- Outer facing for a machine beam made of a 150 mm high channel with an 80 mm high tube on top, flush on the outside. It covers the groove at their seam, where dust settles.
- Datum: the beam's front lower corner. The beam is 2,630 mm long.
- A chain tensioner sits on the face, centred 124 mm along and 75 mm up. Over its adjustment it reaches from 63 mm before to 181 mm behind that point, and 35 mm up and down.
- A drive or bearing flange, 130 mm square, is centred 2,410 mm along and 75 mm up.
- Both must stay reachable.
- No load. 120 a year; one shape for both sides.

With no load to carry, the facing is 3 mm mild steel sheet, stiff enough to lie flat against the beam while it is welded. It covers the full 2,630 x 230 mm outline.

Two openings are laser cut with it. The window for the tensioner is 264 x 76 mm: 3 mm clear in front, above and below, and 17 mm behind, where a key has to reach the adjusting screw.

At the rear, the lower part is cut away from 2,330 mm onward and up to 160 mm. That leaves 15 mm in front of the flange and 20 mm above it. The remaining strip, 70 mm high, carries the facing along the tube to the end of the beam. The seam stays open over this last stretch, so that the flange can come off.

The sheet has no folds, so turned over it fits the other side.

CAD program (build123d, mm):

```python
"""Beam fascia. X runs along the beam and Y up; the beam's front lower corner lies at X = 2070, Y = 1375."""

import math
from collections import namedtuple
from build123d import *

Z = Vector(0, 0, 1)
ON_FACE = (Align.CENTER, Align.CENTER, Align.MIN)


def centres(wheel, links):
    """Of two equal sprockets in a closed chain."""
    return (links - wheel.teeth) * wheel.chain.pitch / 2


Section = namedtuple("Section", "type w h wall", defaults=(0, 0))  # round: w is the diameter
Chain = namedtuple("Chain", "name pitch roller pin height tooth plate rows")
Wheel = namedtuple("Wheel", "chain teeth")
PITCH = {5: 0.8, 6: 1, 8: 1.25, 10: 1.5, 12: 1.75, 14: 2, 16: 2, 18: 1, 20: 2.5, 24: 3}
CHAIN_08 = Chain("08B-1", 12.7, 8.5, 4.4, 12, 7, 3.5, (0,))
AXIS_WHEEL = Wheel(CHAIN_08, 24)
TABLE_END = 4700
PUSH_BEAM, PUSH_CROWN, PUSH_BEAM_Y, PUSH_BEAM_Z = Section("channel", 150, 100, 6), Section("box", 100, 80, 3), 2070, 1450
PUSH_SHAFT_Y = 4480
PUSH_IDLER_Y = PUSH_SHAFT_Y - centres(AXIS_WHEEL, 384)


def add_holes(rows):
    """Drills the rows in the piece that is being built."""
    for row in rows:
        d, depth = row["d"], row["depth"]
        with Locations(*[Plane(p, z_dir=row["along"]) for p in row["points"]]):
            Cylinder(d / 2, depth, align=ON_FACE, mode=Mode.SUBTRACT)
            if "sink" in row:
                Cone(row["sink"] / 2, d / 2, (row["sink"] - d) / 2, align=ON_FACE, mode=Mode.SUBTRACT)
            if row.get("blind"):
                pitch = PITCH[d] if row.get("tap") else 0
                core = (d - pitch) / 2
                Cylinder(core, depth + 2 * pitch, align=ON_FACE, mode=Mode.SUBTRACT)
                with Locations((0, 0, depth + 2 * pitch)):
                    Cone(core, 0, core / math.tan(math.radians(59)), align=ON_FACE, mode=Mode.SUBTRACT)


def plate(outline, t, *holes, rounds=None, windows=(), slots=()):
    """A flat plate on Z = 0. rounds (by diameter), windows and slots are cut with it; holes are drilled after."""
    with BuildPart() as flat:
        with BuildSketch() as blank:
            Polygon(*outline, align=None)
            for d, points in (rounds or {}).items():
                with Locations(*points):
                    Circle(d / 2, mode=Mode.SUBTRACT)
            for x0, y0, x1, y1 in windows:
                with Locations(((x0 + x1) / 2, (y0 + y1) / 2)):
                    RectangleRounded(x1 - x0, y1 - y0, 4, mode=Mode.SUBTRACT)
            for centre, length, width in slots:
                with Locations(centre):
                    SlotOverall(length, width, mode=Mode.SUBTRACT)
        extrude(amount=t, dir=Z)
        add_holes(holes)
    flat.part.blank, flat.part.holes = blank.sketch, holes
    return flat.part


PUSH_BEAM_LOW, PUSH_BEAM_TOP = PUSH_BEAM_Z - PUSH_BEAM.w / 2, PUSH_BEAM_Z + PUSH_BEAM.w / 2

notch, top = PUSH_SHAFT_Y - 80, PUSH_BEAM_TOP + PUSH_CROWN.h

result = plate([(PUSH_BEAM_Y, PUSH_BEAM_LOW), (notch, PUSH_BEAM_LOW), (notch, PUSH_BEAM_TOP + 10), (TABLE_END, PUSH_BEAM_TOP + 10), (TABLE_END, top), (PUSH_BEAM_Y, top)], 3,
             windows=[(PUSH_IDLER_Y - 66, PUSH_BEAM_Z - 38, PUSH_IDLER_Y + 198, PUSH_BEAM_Z + 38)])
```
